- When the vehicle is towed, an M16 screw held by this part keeps a swivelling wheel module straight.
- Datum: the module's vertical swivel axis and the underside of the fixed steel seat above it.
- The seat is 40 mm thick and reaches 345 mm out from the axis.
- The turntable's rim turns at a radius of 280 mm. It has a radial hole, 20 mm in diameter and 24 deep, centred 69 mm below the seat.
- In use the screw reaches into that hole. Otherwise it is drawn back and the rim must pass freely.
- A wheel that drags with its brake stuck pushes the screw sideways with about 3.8 kN.
- The tyres swing underneath and come up to 98 mm below the seat.
- Oily workshop air; 160 a year.

A single plate does this job: 25 mm S355, cut by laser and welded upright under the seat. It stands 285 mm from the axis, so the rim passes with 5 mm to spare.

The side push acts 69 mm below the weld, so the plate is widest there. It tapers from 120 mm at the seat to 56 mm at the bottom. At the root the stress is 3,800 x 69 / (25 x 120² / 6) = 4 MPa, so the width serves the weld more than the plate. The block ends 89 mm below the seat, above the tyres, with its lower corners rounded to 12 mm.

The M16 thread runs through the full 25 mm, which holds the screw square over more than one and a half diameters. It is tapped after welding, when heat can no longer distort it. The 20 mm hole in the rim leaves 2 mm all round for the weld's pull.

CAD program (CadQuery, mm):

```python
"""Lock block. Hangs under the seat's outer end; its screw is the origin. Drawn lying: Y is up, and Z runs outward, away from the turntable, from the face next to it. For towing the screw goes into the turntable, and the module stays straight."""

import cadquery as cq

HEIGHT = 600
DECK_T = 25
UNDER = HEIGHT - DECK_T
WEB_T = 25
SEAT_T = 40
SEAT_RECESS = 5
BED_T = 2
SEAT_Z = UNDER - SEAT_T
RING_H = 56
RING_Z = SEAT_Z + SEAT_RECESS - BED_T - RING_H
TABLE_T = 35
TABLE_PILOT = 3
TABLE_Z = RING_Z + TABLE_PILOT - TABLE_T
LOCK_BLOCK = (120, 56)
LOCK_SCREW = (16, 65)
LOCK_Z = (TABLE_Z + RING_Z) / 2

root, end = LOCK_BLOCK
half = [(end / 2, TABLE_Z - LOCK_Z - 4), (root / 2, SEAT_Z - LOCK_Z)]

result = (
    cq.Workplane("XY")
    .polyline(half + [(-x, y) for x, y in half[::-1]])
    .close()
    .extrude(WEB_T)
    .edges("|Z")
    .edges("<Y")
    .fillet(12)
    .faces(">Z")
    .workplane(origin=(0, 0, 0))
    .hole(LOCK_SCREW[0])
)
```
